- Holds a car turbocharger's bearing between two volutes; 20,000 a year. Datum: centre of the turbine-end face, z along the axis.
- Volutes: Ø121 pilot from z 3.5, Ø136 flange z 6–12; Ø123 flange z 50.5–54.5, Ø106 spigot to z 57, Ø2.5 index hole at radius 59.4, −49°.
- Bearing sleeve Ø17, z 14.5–42.5, spills oil at both ends; its pin, M8×1, at −40°, z 30.5, seats 18 out. Seal rings Ø17 beyond.
- Compressor wheel Ø57, rim's back at z 56.2.
- Heat shield Ø50, 4 deep. Vane gear: radii 29–54, to z 10; at radius 38, Ø4 dowel (140°), Ø10 bush (85°).
- Oil, 4.5 bar: M10×1 at 140°; Ø15 drain pipe at −40°; both z 30.5.
- Screws along x: M8 (−16, −43.5, 35.5); M6 (52, −9, 40.5), (48.5, 0, 26).
- Thrust 200 N; exhaust 750 °C.

The housing joins two accurate discs with ports that point several ways, so I cast it in iron with sand cores and machine only the working faces. Most turned faces get about 2 mm of stock.

One plain 17 mm bore takes the sleeve and both seal rings. Cut in one pass, it keeps them on one axis. A cone at each end, opening to 19.5 mm, closes the rings as they enter.

A chamber of 34 mm diameter and 5 mm length surrounds each end of the sleeve. Both open into a sump above the drain, so oil can fall away before it reaches the rings. The pin's boss stands inside that sump, and its seat is cut through the drain bore.

The pocket behind the compressor wheel clears its rim by 0.6 mm. Between the discs the body shrinks to a waist with a lug, a feed block and bracket pads, which saves iron. The nose is 50.08 mm across, so the shield grips it.

The part in build123d (millimetres):

```python
"""Bearing housing."""

import math
from build123d import *

EDGE = 0.5
SMALL_EDGE = 0.25
BORE, SPAN = 17, 28  # span: between the rotor's two thrust faces
PIN_THREAD = 8
PIN_OFF = 2  # from the sleeve's middle: on its setting mandrel, a sleeve with its ramps the wrong way takes no pin
PIN_SEAT = 18
PIN_RELIEF_D, PIN_RELIEF_H = 8.5, 1  # room for the thread's run-out
LOCK_D = 13
COLLAR_H = 9.5
SEAL_LEAD_D, SEAL_LEAD_H = 19.5, 2  # the cone that closes a ring on its way in
BACK_Z = 35.5
COMPRESSOR_D = 57  # 522 m/s at the rim at 175,000 rpm
RIM_Z = 4.2
SHIELD_D = 51
SHIELD_GAP = 1  # behind the turbine; it allows for a pressing's scatter
SHIELD_T = 0.5
SHIELD_FLANGE_D = 58
SHIELD_AIR = 1
SHIELD_GRIP = 0.08
CRANK_R = 38
CRANK_ANGLE = 85
BUSH_D = 10
BUSH_L = 13
STOCK, DRAFT, BLEND, BOSS_BLEND, SMALL_BLEND = 2, 0.4, 3, 2, 1.5  # draft: over the height of a flange
SHOULDER_Z, MOUTH_H = 4, 3
RECESS_IN, RECESS_OUT, RECESS_Z = SHIELD_FLANGE_D / 2, 54, 10  # machined room for the vane ring
PILOT_D, PILOT_Z = 121, 3.5  # centres the turbine volute
HOT_D, HOT_Z, HOT_TOP, HOT_STEP_D = 136, 6, 12, 124.5  # turbine flange
HOT_BEVEL, HOT_BEVEL_Z, HOT_BEVEL_TOP = 1.5, 16, 18.5  # the turned bevel on its step
CROWN_Z, CROWN_R, CROWN_DROP, CROWN_ROUND = 19.5, 60, 5, 10  # its cast top
NECK_R, NECK_Z, EAVES_Z = 15, 45, 49  # the cast cone under the compressor flange
COLD_D, COLD_Z, COLD_TOP, COLD_STEP_D, COLD_STEP_H, COLD_BEVEL = 123, 50.5, 54.5, 116, 0.8, 1.5  # compressor flange
DIFFUSER_D, DIFFUSER_Z, WHEEL_GAP = 106, 57, 0.6  # spigot for the compressor volute, which brings its own seal
MID_Z, TRUNK_R, TRUNK_OFF = 30.5, 27, 4
DRAIN_ANGLE, DRAIN_FACE, DRAIN_BOSS_D = -40, 40, 23
WEB_FACE, WEB_W = 36, 17  # joins the drain's boss to the compressor flange and the bracket pad
DRAIN_D, DRAIN_MOUTH = 15, 16.2  # for a push-in drain tube of 15 mm, with a 30 degree lead-in for its O-ring
DRAIN_DEEP, DRAIN_DRILL = 10, 14.5  # the step stops the tube
FEED_ANGLE, FEED_FACE, FEED_W, FEED_SEAT_D, FEED_D = DRAIN_ANGLE + 180, 34, 23, 18, 6
FEED_THREAD = 10
FEED_DEEP = 12
CHAMBER_R, CHAMBER_AT, CHAMBER_H, SUMP_W, SUMP_R, BARREL_R = 17, 13, 5, 15, 27, 12.5
LUG_BACK, LUG_FRONT, LUG_SEAT, LUG_KNEE, LUG_END, LUG_SKEW, LUG_CROWN = -30, -13.5, -16, -30, 52, -4, 70
LUG_Y, LUG_Z, LUG_SEAT_D = -43.5, 35.5, 18
LUG_THREAD = 8
RIB_D, RIB_PATH = 13, [(-21, -23, 30), (0, -25.5, 32), (12, -24, 15)]
PAD_FACE, PAD_FRONT, PAD_ROOT, PAD_BACK, PAD_Z, PAD_TOP, PAD_ROUND = 52, -15.5, -20, -2.5, 31.5, 48, 8
POST_FACE, POST_W = 48.5, 12
BRACKET_FACES = [(PAD_FACE, PAD_Z - SMALL_BLEND, PAD_TOP), (POST_FACE, CROWN_Z + EDGE, PAD_Z - EDGE)]  # face, from, to
BRACKET_HOLES = [(PAD_FACE, -9, 40.5), (POST_FACE, 0, 26)]  # for the actuator's bracket
BRACKET_THREAD = 6
BRACKET_DEEP = 10
BRACKET_SEAT_D = 14  # spot face for an ISO 7089 M6 washer at the lower hole
DOWEL_R = 38
DOWEL_D = 4
DOWEL_IN = 6
INDEX_R, INDEX_ANGLE, INDEX_D = 59.4, -49, 2.5  # sets the compressor volute's angle
SHIELD_Z = BACK_Z + SHIELD_GAP
HOUSING_Z = SHIELD_Z + SHIELD_T + SHIELD_AIR
SLEEVE_Z = MID_Z - PIN_OFF
THRUST_Z = HOUSING_Z + SLEEVE_Z - SPAN / 2
COLLAR_Z = THRUST_Z + SPAN
COMPRESSOR_Z = COLLAR_Z + COLLAR_H


def polar(r, angle, z=0):
    return Vector(r, 0, z).rotate(Axis.Z, angle)


def port(angle, r=0, z=MID_Z):
    """A plane that looks outward from the housing's axis."""
    return Plane(polar(r, angle, z), x_dir=(0, 0, -1), z_dir=polar(1, angle))


def off_axis(shape):
    return math.hypot(shape.center().X, shape.center().Y)


def cast_discs():
    """Both flanges as cast, with stock for turning."""
    pilot, hot, step, cold = (d / 2 + STOCK for d in (PILOT_D, HOT_D, HOT_STEP_D, COLD_D))
    nose, rim, floor = RECESS_IN + STOCK, RECESS_OUT - STOCK, RECESS_Z - STOCK
    with BuildPart() as discs:
        with BuildSketch(Plane.YZ) as section:
            Polygon((0, -STOCK), (nose - 2 * DRAFT, -STOCK), (nose, floor), (rim, floor),
                    (rim + 2 * DRAFT, PILOT_Z - STOCK), (pilot - DRAFT, PILOT_Z - STOCK), (pilot, HOT_Z - STOCK),
                    (hot - DRAFT, HOT_Z - STOCK), (hot, CROWN_Z - CROWN_DROP), (step, CROWN_Z - CROWN_DROP),
                    (CROWN_R, CROWN_Z), (NECK_R, CROWN_Z), (NECK_R, NECK_Z), (cold, EAVES_Z),
                    (cold - DRAFT, DIFFUSER_Z + STOCK), (0, DIFFUSER_Z + STOCK), align=None)
            fillet(section.vertices().sort_by_distance((CROWN_R, CROWN_Z))[0], CROWN_ROUND)
            fillet(section.vertices().filter_by_position(Axis.Y, floor, floor), BLEND)
        revolve()
    return discs.part


def cast_trunk():
    """The waist between the flanges: barrel, crowned lug, feed block and bracket post."""
    with BuildPart() as trunk:
        with BuildSketch(Plane.XY.offset(HOT_TOP)) as plan:
            with Locations(polar(TRUNK_OFF, DRAIN_ANGLE)):
                Circle(TRUNK_R)
            Polygon((LUG_BACK, -CROWN_R), (LUG_FRONT, -CROWN_R), (LUG_FRONT, 0), (LUG_BACK, LUG_KNEE), align=None)
            Rectangle(FEED_FACE + STOCK, FEED_W, rotation=FEED_ANGLE, align=(Align.MIN, Align.CENTER))
            Rectangle(POST_FACE + STOCK, POST_W, align=(Align.MIN, Align.CENTER))
            fillet([v for v in plan.vertices() if off_axis(v) < POST_FACE], BLEND + 1)
        extrude(amount=COLD_Z - HOT_TOP)
        with Locations(port(LUG_SKEW, z=LUG_Z) * Pos(0, LUG_CROWN - LUG_END)):
            Cylinder(LUG_CROWN, HOT_D, mode=Mode.INTERSECT)
        fillet([e for e in trunk.edges().filter_by_position(Axis.Z, CROWN_Z, NECK_Z) if off_axis(e) > POST_FACE], STOCK)
    return trunk.part


def cast_pad():
    """The bracket pad, which hangs from the compressor flange."""
    end = PAD_FACE + STOCK
    with BuildPart() as pad:
        with BuildSketch(Plane.XY.offset(PAD_Z)):
            Polygon((0, PAD_ROOT), (end, PAD_FRONT), (end, PAD_BACK), (0, PAD_BACK), align=None)
        extrude(amount=COLD_Z - PAD_Z)
        fillet(pad.edges().group_by(Axis.Z)[0].sort_by(Axis.Y)[0], PAD_ROUND)
        fillet(pad.edges().group_by(Axis.Z)[0].sort_by(Axis.Y)[-1], BLEND)
        fillet(pad.faces().sort_by(Axis.X)[-1].edges().sort_by(Axis.Z)[:-1], SMALL_BLEND)
    return pad.part


def cast_rib():
    """The rounded rib that curves from the lug down to the turbine flange."""
    with BuildPart() as rib:
        with BuildLine():
            path = ThreePointArc(*RIB_PATH)
        with BuildSketch(Plane(path @ 0, x_dir=Vector(0, 0, 1).cross(path % 0), z_dir=path % 0)):
            Circle(RIB_D / 2)
        sweep()
    return rib.part


def cast_web():
    with BuildPart() as web:
        with BuildSketch(Location((0, 0, MID_Z), DRAIN_ANGLE)):
            RectangleRounded(WEB_FACE, WEB_W, BLEND, align=(Align.MIN, Align.CENTER))
        extrude(amount=COLD_Z - MID_Z)
    return web.part


def rounded_cylinder(plane, d, height):
    with BuildPart(plane) as boss:
        Cylinder(d / 2, height, align=(Align.CENTER, Align.CENTER, Align.MIN))
        fillet(boss.edges().filter_by(GeomType.CIRCLE), SMALL_BLEND)
    return boss.part


def casting():
    """The outside of the housing as it leaves the sand."""
    discs = cast_discs()
    features = [(cast_trunk(), BLEND), (cast_pad(), BLEND), (cast_rib(), BOSS_BLEND),
                (rounded_cylinder(port(DRAIN_ANGLE), DRAIN_BOSS_D, DRAIN_FACE), BOSS_BLEND), (cast_web(), BOSS_BLEND)]
    with BuildPart() as raw:
        add(discs)
        for feature, blend in features:
            add(feature)
            fillet(raw.edges(Select.NEW), blend)
    return raw.part


def oil_room():
    """A chamber round each end of the sleeve, and the sump that leads both to the drain."""
    top, boss = CHAMBER_AT + CHAMBER_H, PIN_SEAT + SMALL_BLEND
    with BuildPart() as room:
        with BuildSketch(Plane.XZ) as sump:
            Polygon((0, CHAMBER_AT), (BARREL_R, CHAMBER_AT), (boss, LOCK_D / 2 + PIN_OFF), (boss, 0), (SUMP_R, 0),
                    (SUMP_R, DRAIN_BOSS_D / 2), (boss, top), (0, top), align=None)
            mirror(about=Plane.XZ)
            fillet(sump.vertices().filter_by_position(Axis.X, BARREL_R, SUMP_R), BLEND)
        extrude(amount=SUMP_W / 2, both=True)
        fillet(room.faces().filter_by(Axis.Y).edges(), BOSS_BLEND)
        add([rounded_cylinder(Plane.XY.offset(z), 2 * CHAMBER_R, CHAMBER_H) for z in (CHAMBER_AT, -top)])
    return Location((0, 0, SLEEVE_Z), DRAIN_ANGLE) * room.part


def turned_faces():
    """The housing's turned faces as runs of (radius, height), from the turbine end of the bore round to the other."""
    bore, lead, seat = (d / 2 for d in (BORE, SEAL_LEAD_D, SHIELD_D - 2 * SHIELD_T + SHIELD_GRIP))
    pilot, hot, hot_step, cold, step, plate = (d / 2 for d in (PILOT_D, HOT_D, HOT_STEP_D, COLD_D, COLD_STEP_D, DIFFUSER_D))
    pocket, under, floor = COMPRESSOR_D / 2 + WHEEL_GAP, COLD_Z - COLD_STEP_H, COMPRESSOR_Z - HOUSING_Z
    return {
        "mouth": [(bore, MOUTH_H + SEAL_LEAD_H), (lead, MOUTH_H), (lead, 0)],
        "nose": [(seat - EDGE, 0), (seat, EDGE), (seat, SHOULDER_Z), (RECESS_IN + 2 * STOCK, SHOULDER_Z)],
        "pilot": [(RECESS_OUT - 2 * STOCK, PILOT_Z), (pilot - EDGE, PILOT_Z), (pilot, PILOT_Z + EDGE), (pilot, HOT_Z),
                  (hot - EDGE, HOT_Z), (hot, HOT_Z + EDGE)],
        "hot step": [(hot, HOT_TOP - EDGE), (hot - EDGE, HOT_TOP), (hot_step, HOT_TOP), (hot_step, HOT_BEVEL_Z),
                     (hot_step - HOT_BEVEL, HOT_BEVEL_TOP), (hot_step - HOT_BEVEL, NECK_Z)],
        "cold step": [(step - COLD_BEVEL, NECK_Z), (step - COLD_BEVEL, under - COLD_BEVEL), (step, under), (step, COLD_Z),
                      (cold - SMALL_EDGE, COLD_Z), (cold, COLD_Z + SMALL_EDGE)],
        "diffuser": [(cold, COLD_TOP - SMALL_EDGE), (cold - SMALL_EDGE, COLD_TOP), (plate, COLD_TOP),
                     (plate, DIFFUSER_Z - EDGE), (plate - EDGE, DIFFUSER_Z)],
        "pocket": [(pocket, DIFFUSER_Z), (pocket, floor + RIM_Z - WHEEL_GAP), (lead, floor), (bore, floor - SEAL_LEAD_H)]}


raw, room = casting(), oil_room()
with BuildPart() as housing:
    add(raw)
    with BuildSketch(Plane.YZ):
        Polygon(*sum(turned_faces().values(), []), align=None)
    revolve(mode=Mode.INTERSECT)
    with BuildSketch(Plane.YZ):
        with Locations((RECESS_IN, 0)):
            RectangleRounded(RECESS_OUT - RECESS_IN, RECESS_Z, SMALL_BLEND, align=Align.MIN)
    revolve(mode=Mode.SUBTRACT)
    add(room, mode=Mode.SUBTRACT)
    with Locations(port(DRAIN_ANGLE, DRAIN_FACE)):  # drain
        CounterBoreHole(DRAIN_DRILL / 2, DRAIN_D / 2, DRAIN_DEEP, DRAIN_FACE - PIN_SEAT)
        CounterSinkHole(DRAIN_D / 2, DRAIN_MOUTH / 2, DRAIN_DEEP, 60)
    with Locations(port(DRAIN_ANGLE, PIN_SEAT)):  # thread of the bearing pin
        CounterBoreHole(PIN_THREAD / 2, PIN_RELIEF_D / 2, PIN_RELIEF_H, PIN_SEAT)
    with Locations(port(FEED_ANGLE, FEED_FACE + STOCK)):  # oil feed
        CounterBoreHole(FEED_THREAD / 2, FEED_SEAT_D / 2, STOCK, STOCK + FEED_DEEP)
        Hole(FEED_D / 2, FEED_FACE)
    with BuildSketch(Plane.YZ.offset(LUG_SEAT)):  # the lug's seat and thread
        SlotCenterPoint((-LUG_END, LUG_Z), (LUG_Y, LUG_Z), LUG_SEAT_D)
    extrude(amount=-LUG_SEAT, mode=Mode.SUBTRACT)
    with Locations(Plane.YZ.offset(LUG_SEAT) * Pos(LUG_Y, LUG_Z)):
        Hole(LUG_THREAD / 2, LUG_FRONT - LUG_BACK)
    for face, low, high in BRACKET_FACES:
        with Locations((face, 0, low)):
            Box(TRUNK_R, 2 * TRUNK_R, high - low, align=(Align.MIN, Align.CENTER, Align.MIN), mode=Mode.SUBTRACT)
    holes = [Plane.YZ.offset(face) * Pos(y, z) for face, y, z in BRACKET_HOLES]
    with BuildSketch(holes[-1]):
        Circle(BRACKET_SEAT_D / 2)
    extrude(amount=TRUNK_R, mode=Mode.SUBTRACT)
    with Locations(holes):
        CounterSinkHole(BRACKET_THREAD / 2, BRACKET_THREAD / 2 + EDGE, BRACKET_DEEP, 90)
    with Locations(polar(CRANK_R, CRANK_ANGLE, RECESS_Z)):
        Hole(BUSH_D / 2, BUSH_L)
    with Locations(polar(DOWEL_R, FEED_ANGLE, RECESS_Z)):  # the dowel is pressed home on this hole's floor
        Hole(DOWEL_D / 2, DOWEL_IN)
    with Locations(polar(INDEX_R, INDEX_ANGLE, COLD_Z)):
        Hole(INDEX_D / 2, DIFFUSER_Z - COLD_Z)

result = housing.part
```
